The bucket of our toy excavator is moved by an electric screw cylinder that should pass for a hydraulic one. Its barrel is split lengthwise; design the right half. Measure x along the axis from the pivot.

The pivot is a 4 mm pin between plates 16 mm apart. The motor, 12 mm round with flats 10 mm apart behind its 9 mm gear case, lies from x 4.8 to 28.8; its rear bearing, 5 mm across, and its terminals stand out behind that to x 3.6. Ahead of it a 4 x 9 x 4 mm ball bearing holds the screw and must take 60 N both ways. A brass nut, 10 mm across flats with corners turned to 11.2, and 6 mm long, needs at least 50 mm of travel and must not turn. It pushes a 6 mm rod out of the front.

The motor's lead leaves rearwards, 4.1 mm off the axis. Its strain relief has a flange 5.6 mm across, 1.5 thick, with flats 4.8 apart. Parts are laid in before closing, and the barrel is never reopened. 20,000 a year.

As the barrel stays shut, I weld the halves ultrasonically and choose ABS, which welds well. This half has the shallow grooves that catch the melt and three holes for the other half's pegs.

The outside is 15 mm across, with a thicker head, three bands and a mock pipe for the hydraulic look. At the motor that leaves 1.4 mm of wall. A pad bears on the motor's flat and stops it turning.

The bearing sits between two 2.6 mm webs with 7.6 mm bores. They touch only its outer ring, on about 18 mm², so 60 N presses with 3.3 MPa and the motor carries no thrust. From x 38 to 98.5 the bore is a hexagon, 10.3 across flats. It keeps the nut from turning and gives it 54.5 mm of travel.

A spout at the tail closes on the lead's flange. The two-plate mould parts at the weld face.

The part in CadQuery (millimetres):

```python
"""Bucket barrel right."""

import math
import cadquery as cq

DRAFT, RIB_DRAFT = 1.0, 0.6
PIN_BORE = 4.2
FLASH_TRAP = (0.6, 0.15)  # wide, high: the groove that the melt of an ultrasonic weld fills
BARREL_R, BORE_R, HEAD_R, BARREL_L, HEAD_FROM, GLAND = 7.5, 5.1, 8.3, 101.0, 86.0, 98.5
MOTOR_D = 12.0
MOTOR_FROM = 4.8
MOTOR_FACE = 28.8
GEARBOX_L = 9.0
MOTOR_FLATS = 10.0
SCREW_BEARING, WEB, WEB_BORE = (4.0, 9.0, 4.0), 2.6, 7.6  # a 684 takes push and pull, between two webs that bear on its outer ring
BEARING_AT = MOTOR_FACE + WEB
NUT_STOP = BEARING_AT + SCREW_BEARING[2] + WEB
NUT_FLATS = 10.0
NUT_D = 11.2
NUT_PLAY = 0.3
ROD_D = 6.0
PIPE_Y = 8.7
LEAD_INLET = (0.8, 4.1)
RELIEF_D = 4.0
RELIEF_FLANGE = (5.6, 1.5, 4.8)  # across, thick, and across the two flats that keep it from twisting the cores
SPOUT_D, SPOUT_L, THROAT_D, THROAT_L = 7.6, 3.3, 3.2, 1.2  # the barrel's halves shut on its flange in the groove of a spout

bands, pipe_from, side = (22, 40, 58), -4.0, -1  # bands, where the pipe begins, its side
tail, room_from = -6.0, -4.0  # its outer and its inner face
lean = 0.08

# At the inner face of the strain relief's flange; x runs out along the lead.
spout_place = cq.Plane(origin=(room_from - THROAT_L, -LEAD_INLET[1], 0), xDir=(-1, 0, 0), normal=(0, 0, 1))


def towards(angle, length=1.0):
    return length * math.cos(math.radians(angle)), length * math.sin(math.radians(angle))


def front(x):
    """Front view: y, z; its normal is +x."""
    return cq.Workplane("YZ", origin=(x, 0, 0))


def boss(d, z0, z1, draft=RIB_DRAFT):
    """A round pad on the z axis, d across at z0 and narrowing toward z1."""
    height = abs(z1 - z0)
    tip = d / 2 - height * math.tan(math.radians(draft))
    return cq.Solid.makeCone(d / 2, tip, height, cq.Vector(0, 0, z0), cq.Vector(0, 0, z1 - z0))


def flared(d, height, draft=RIB_DRAFT):
    """The size at the root of a pad that is d at its tip."""
    return d + 2 * height * math.tan(math.radians(draft))


def turned(corners, plane="XY"):
    """A profile (x, radius) revolved about x."""
    return cq.Workplane(plane).polyline(corners).close().revolve(360, (0, 0, 0), (1, 0, 0))


def corner(x, y):
    return cq.selectors.NearestToPointSelector((x, y, 0))


# barrel
outside = [(tail, 0), (tail + lean, BARREL_R)]
for x in bands:
    outside += [(x - 1, BARREL_R), (x - 0.7, BARREL_R + 0.7), (x + 0.7, BARREL_R + 0.7), (x + 1, BARREL_R)]
outside += [
    (HEAD_FROM - 3, BARREL_R), (HEAD_FROM, HEAD_R),
    (92, HEAD_R), (92.3, HEAD_R - 0.5), (93.2, HEAD_R - 0.5), (93.5, HEAD_R),
    (BARREL_L - 3 * lean, HEAD_R), (BARREL_L, 0),
]
profile = (
    cq.Sketch()
    .polygon(outside + outside[:1])
    .vertices(corner(tail + lean, BARREL_R))
    .fillet(4.5)
    .reset()
    .vertices(corner(BARREL_L - 3 * lean, HEAD_R))
    .fillet(0.8)
    .reset()
)
half = cq.Workplane("XY").placeSketch(profile).revolve(360, (0, 0, 0), (1, 0, 0))

# spout
spout = [(-4 - lean, 0), (-4, SPOUT_D / 2), (SPOUT_L - lean, SPOUT_D / 2), (SPOUT_L, 0)]
profile = (
    cq.Sketch()
    .polygon(spout + spout[:1])
    .vertices(corner(SPOUT_L - lean, SPOUT_D / 2))
    .fillet(0.5)
    .reset()
)
half = half.union(cq.Workplane(spout_place).placeSketch(profile).revolve(360, (0, 0, 0), (1, 0, 0)))

# pipe to the gland
pipe_y = side * PIPE_Y
half = half.union(front(pipe_from).center(pipe_y, 0).circle(1.7).extrude(91 - pipe_from).faces(">X").edges().chamfer(1))
half = half.union(front(87).center(pipe_y, 0).circle(2.3).extrude(3).faces(">X").edges().chamfer(0.5))
for x in bands:
    half = half.union(front(x - 0.6).center(pipe_y, 0).circle(2.3).extrude(1.2))

# gland bolts
for s in (-1, 1):
    half = half.union(front(BARREL_L - 1).center(s * 5.7, 0).circle(1.2).extrude(2.6).faces(">X").edges().chamfer(0.4))
for a in (55, 125):
    half = half.union(front(94).center(*towards(a, HEAD_R - 0.7)).circle(1.2).extrude(BARREL_L - 0.3 - 94))

half = half.intersect(cq.Workplane("XY").box(300, 60, 30, centered=(True, True, False)))

# rooms for the lead, the motor and the bearing
motor_r, race_r, race_end = MOTOR_D / 2 + 0.1, SCREW_BEARING[1] / 2 + 0.04, BEARING_AT + SCREW_BEARING[2]
rooms = [(room_from, MOTOR_FROM, BORE_R), (MOTOR_FROM - 0.2, MOTOR_FACE, motor_r), (BEARING_AT, race_end, race_r)]
for x0, x1, r in rooms:
    half = half.cut(turned([(x0 - lean, 0), (x0, r), (x1, r), (x1 + lean, 0)]))

nut_room = (
    cq.Workplane("XY", origin=((NUT_STOP + GLAND) / 2, 0, 0))
    .rect(GLAND - NUT_STOP + 2 * lean, NUT_D + 1.5 * NUT_PLAY)
    .extrude(BARREL_R, taper=DRAFT)
)
nut_way = (
    front(NUT_STOP - 1)
    .polygon(6, 2 * (NUT_FLATS + NUT_PLAY) / math.sqrt(3))
    .extrude(GLAND - NUT_STOP + 2)
    .intersect(nut_room)
)
half = half.cut(nut_way)
half = half.cut(front(MOTOR_FACE - 1).circle(WEB_BORE / 2).extrude(NUT_STOP - MOTOR_FACE + 2))

# bears on the motor's flat
flat_from, flat_to, flat_z = MOTOR_FROM + 1, MOTOR_FACE - GEARBOX_L - 1, MOTOR_FLATS / 2 + 0.08
half = half.union(
    cq.Workplane("XY", origin=((flat_from + flat_to) / 2, 0, flat_z))
    .rect(flat_to - flat_from, 7)
    .extrude(motor_r + 0.1 - flat_z)
)

# pivot
pin_d = flared(PIN_BORE, 8)
half = (
    half.union(boss(6.4, BARREL_R - 1.5, 0))
    .union(boss(7, BARREL_R - 2, BARREL_R + 0.15))
    .cut(boss(pin_d, 8, 0))
    .cut(boss(pin_d + 0.8, BARREL_R + 0.15, BARREL_R - 0.35, 45))
)

# The ways out of a barrel: one for the rod, and one for the motor's lead, with the groove for its strain relief.
half = half.cut(front(GLAND - 1).circle(ROD_D / 2 + 0.125).extrude(BARREL_L - GLAND + 4))
back, groove, wide, end = -THROAT_L - 0.5, RELIEF_FLANGE[0] / 2 + 0.05, RELIEF_FLANGE[1] + 0.05, SPOUT_L + 3
lead = [
    (back, 0), (back, THROAT_D / 2), (-0.05, THROAT_D / 2), (0, groove),
    (wide - 0.05, groove), (wide, RELIEF_D / 2), (end, RELIEF_D / 2), (end, 0),
]
flats = cq.Workplane(spout_place).box(20, 20, RELIEF_FLANGE[2] + 0.1)
half = half.cut(turned(lead, spout_place).intersect(flats))

# holes for the pegs, and flash traps along the seams
pegs = [(GLAND + 0.8, -6.8), (GLAND + 0.8, 6.8), (bands[0], side * (PIPE_Y + 0.1))]
half = half.cut(cq.Workplane("XY").pushPoints(pegs).circle(1.45 / 2).extrude(1.5))
seam_y, seam_from, seam_to = (motor_r + BARREL_R) / 2, MOTOR_FROM + 1, GLAND - 3.5
half = half.cut(
    cq.Workplane("XY")
    .pushPoints([((seam_from + seam_to) / 2, s * seam_y) for s in (-1, 1)])
    .rect(seam_to - seam_from + 0.4, FLASH_TRAP[0])
    .extrude(FLASH_TRAP[1])
)

result = half.mirror("XY")
```
